- Last gear in a toy motor's reducer. It drives the output hub through a clutch that must slip at 0.17 N·m, in either direction.
- Datum: the output axis; z = 0 at the case's joint.
- Driven by a PA6 pinion: 12 teeth, module 0.5, 20°, profile shift +0.3, 19.5 mm away, from z 4.5 to 10.2. The ratio must be 5.5.
- The hub has four spring arms between z 5 and 8, 12.8 mm in radius. Each ends in a bump of 2.5 mm radius, centred 11.4 mm out, at ±15° and 180 ± 15°.
- Above z 8 the hub is a journal, 9.56 mm across there and narrowing upward at 0.6° a side.
- The case leaves a radius of 17.9 mm, and a boss ends at z 10.4.
- 60,000 a year; greased; 32 rpm.

The ratio asks for 5.5 × 12 = 66 teeth, and at module 0.5 the gear comes out 33.8 mm across, inside the case's 35.8. When the clutch slips the teeth carry 0.17/0.0165 ≈ 10 N over 5.2 mm of width, which suits moulded acetal.

The clutch goes inside the gear, so it takes no extra height. A cavity of 13.3 mm radius, 3 mm deep, holds the hub's arms. Twelve notches go 0.6 mm further out, and that is how far each bump must give to click past. They lie 30° apart, starting at 15°, so all four bumps seat together. About 1.9 mm of rim remains between a notch and the tooth roots.

The remaining web is 2.2 mm thick and carries the bore. It has the journal's own taper, so the play is an even 0.1 mm. The teeth are shifted by −0.2 to offset most of the pinion's +0.3 and keep backlash at the given centres.

The model, in FreeCAD:

```python
"""Output gear."""

import math
import FreeCAD as App
import Part
from FreeCAD import Vector

LEAST_DRAFT = 0.6
CASE_HALF = 15.5
FINE = 0.5
OUTPUT_Z = 66
OUTPUT_SHIFT = -0.2
JOURNAL_D, TRAIN_TOP, CLUTCH_FROM, CLUTCH_TO = 9.4, 10.2, 5, 8
GEAR_PLAY = 0.1
CLUTCH_R, NOTCH_AT, NOTCH_R, NOTCHES = 13.3, 11.4, 2.5, 12
BUMP_AT = 180 / NOTCHES  # the bumps of two arms that face each other lie in neighbouring notches
Z = Vector(0, 0, 1)


def cos(a):
    return math.cos(math.radians(a))


def sin(a):
    return math.sin(math.radians(a))


def tan(a):
    return math.tan(math.radians(a))


def polar(r, a):
    return Vector(r * cos(a), r * sin(a), 0)


def teeth(module, count, shift=0.0, backlash=0.15):
    """Involute outline, 20 degrees, with a tooth on +x; backlash is what this wheel's tooth is thinned by."""
    pitch = module * count / 2
    base, root, tip = pitch * cos(20), pitch + module * (shift - 1.25), pitch + module * (shift + 1)
    start = max(base, root)

    def involute(r):
        a = math.acos(min(base / r, 1))
        return math.tan(a) - a

    def half(r):
        return math.degrees((math.pi / 2 + 2 * shift * tan(20)) / count - backlash / 2 / pitch + involute(pitch) - involute(r))

    edges, step, flank = [], 360 / count, (start, (start + tip) / 2, tip)
    for k in range(count):
        rise, fall = ([polar(r, k * step + s * half(r)) for r in flank] for s in (-1, 1))
        gap = [(start, half(start)), *([(root, half(start)), (root, step - half(start))] if root < start else []), (start, step - half(start))]
        gap = [polar(r, k * step + a) for r, a in gap]
        edges += [Part.Arc(*rise).toShape(), Part.makeLine(rise[2], fall[2]), Part.Arc(*fall[::-1]).toShape()]
        edges += [Part.makeLine(a, b) for a, b in zip(gap, gap[1:])]
    return Part.Face(Part.Wire(edges))


def post(diameter, z0, z1, draft=1):
    """A round boss or well with draft: it has that diameter at z0 and widens toward z1."""
    wide = diameter / 2 + abs(z1 - z0) * tan(draft)
    return Part.makeCone(diameter / 2, wide, abs(z1 - z0), Vector(0, 0, z0), Z * (z1 - z0))


def journal_bore(play):
    """It has the taper of the hub's journal, so that the play is the same all along."""
    return post(JOURNAL_D + play, CASE_HALF, 0, LEAST_DRAFT)


outline = teeth(FINE, OUTPUT_Z, OUTPUT_SHIFT, 0.06).translated(Z * CLUTCH_FROM)
gear = outline.extrude(Z * (TRAIN_TOP - CLUTCH_FROM))
gear = gear.cut(journal_bore(GEAR_PLAY))

depth = CLUTCH_TO - CLUTCH_FROM
clutch = Part.makeCylinder(CLUTCH_R, depth, Vector(0, 0, CLUTCH_FROM))
notch = Part.makeCylinder(NOTCH_R + 0.01, depth, Vector(-NOTCH_AT, 0, CLUTCH_FROM))
notches = [notch.rotated(Vector(0, 0, 0), Z, k * 360 / NOTCHES) for k in range(NOTCHES)]
clutch = clutch.multiFuse(notches).removeSplitter().rotated(Vector(0, 0, 0), Z, BUMP_AT)

result = gear.cut(clutch)
Part.show(result)
```
